- Two of these guide a piston along an extruded, anodised aluminium tube and stop it turning, one on each side.
- Datum: the piston's axis, at the middle of its waist.
- Piston: waist 21 mm in diameter and 14 mm long. On each side a keyseat 5 mm wide has its floor 9 mm from the axis.
- Tube: bore 24 mm, as extruded, within about 0.1 mm. Two opposite keyways are 5 mm wide, with floors 13.1 mm from the axis.
- Motion: 100 mm strokes at up to 250 mm/s, greased.
- Load: 0.1 N·m about the axis, shared by the pair. Twist must stay within 1.5° each way.
- Air: very dry, 5 to 40 °C.
- Needed: 8,000 a year.

A greased slide on anodised aluminium, with light loads and 8,000 pieces a year, suits moulded acetal. Each key carries 0.1 / (2 × 0.0124) = 4 N.

The piece is half a shell, 23.7 mm outside and 13.8 mm long. Its 0.3 mm of play on diameter absorbs the error of the extruded bore. The key is 4.8 mm wide in the 5 mm keyway, which allows about 0.5° of twist.

A 5.08 mm rib presses into the piston's 5 mm keyseat. Its straight flanks take the torque without wedging the shell outward, and the press fit adds no play of its own.

The shell stops 2 mm short of the centre plane. This leaves a split edge that does not slide, where the gate can sit. The end faces have 0.5° of draft toward the key. A 2 × 11 mm pocket in the key's top holds grease and thins the thickest section.

The part in build123d (millimetres):

```python
"""Rotation stopper. Half a wear shell: its rib sits between the straight flanks of the piston's keyseat, and its key runs in the body's keyway."""

import math
from build123d import *

BORE, KEYWAY_W, KEYWAY_TO = 24, 5, 13.1
WAIST_D = 21
WAIST_L = 14
KEYSEAT_W, KEYSEAT_FLOOR, RIB_GRIP = 5, 9, 0.08  # each shell's rib is that much wider, and sits in it without play
SHELL_PLAY, SHELL_END_PLAY, SHELL_GAP, SHELL_DRAFT, RIB_ROOM = 0.15, 0.2, 2, 0.5, 0.1
KEY_PLAY, KEY_R = 0.2, 0.3  # the keys' play lets the rod twist 0.5 deg each way
GREASE_W, GREASE_L, GREASE_DEPTH = 2, 11, 2.4
IN_DRAFT = 3


def tan(degrees):
    return math.tan(math.radians(degrees))


SHELL_L, SHELL_D = WAIST_L - SHELL_END_PLAY, BORE - 2 * SHELL_PLAY
KEY_W, KEY_TOP, SHELL_RIB_W = KEYWAY_W - KEY_PLAY, KEYWAY_TO - KEY_PLAY, KEYSEAT_W + RIB_GRIP

with BuildPart() as shell:
    with BuildSketch() as section:
        Circle(SHELL_D / 2)
        RectangleRounded(KEY_W, 2 * KEY_TOP, KEY_R)
        fillet([v for v in section.vertices() if abs(v.X) < KEYWAY_W and abs(v.Y) < BORE / 2], SHELL_PLAY)
        Circle(WAIST_D / 2, mode=Mode.SUBTRACT)
        with Locations((0, KEYSEAT_FLOOR + RIB_ROOM)):
            Rectangle(SHELL_RIB_W, WAIST_D / 2 - KEYSEAT_FLOOR, align=(Align.CENTER, Align.MIN))
        chamfer([v for v in section.vertices() if abs(v.Y - KEYSEAT_FLOOR - RIB_ROOM) < 0.01], 2 * RIB_ROOM)
    extrude(amount=SHELL_L / 2, both=True)
    lean = (KEYWAY_TO - SHELL_GAP) * tan(SHELL_DRAFT)
    with BuildSketch(Plane.YZ):
        Polygon((SHELL_GAP, -SHELL_L / 2), (KEYWAY_TO, lean - SHELL_L / 2), (KEYWAY_TO, SHELL_L / 2 - lean), (SHELL_GAP, SHELL_L / 2), align=None)
    extrude(amount=BORE, both=True, mode=Mode.INTERSECT)
    with BuildSketch(Plane.XZ.offset(-KEY_TOP)):  # a grease pocket cores the key
        SlotOverall(GREASE_L, GREASE_W, rotation=90)
    extrude(amount=GREASE_DEPTH, taper=IN_DRAFT, mode=Mode.SUBTRACT)

result = shell.part
```
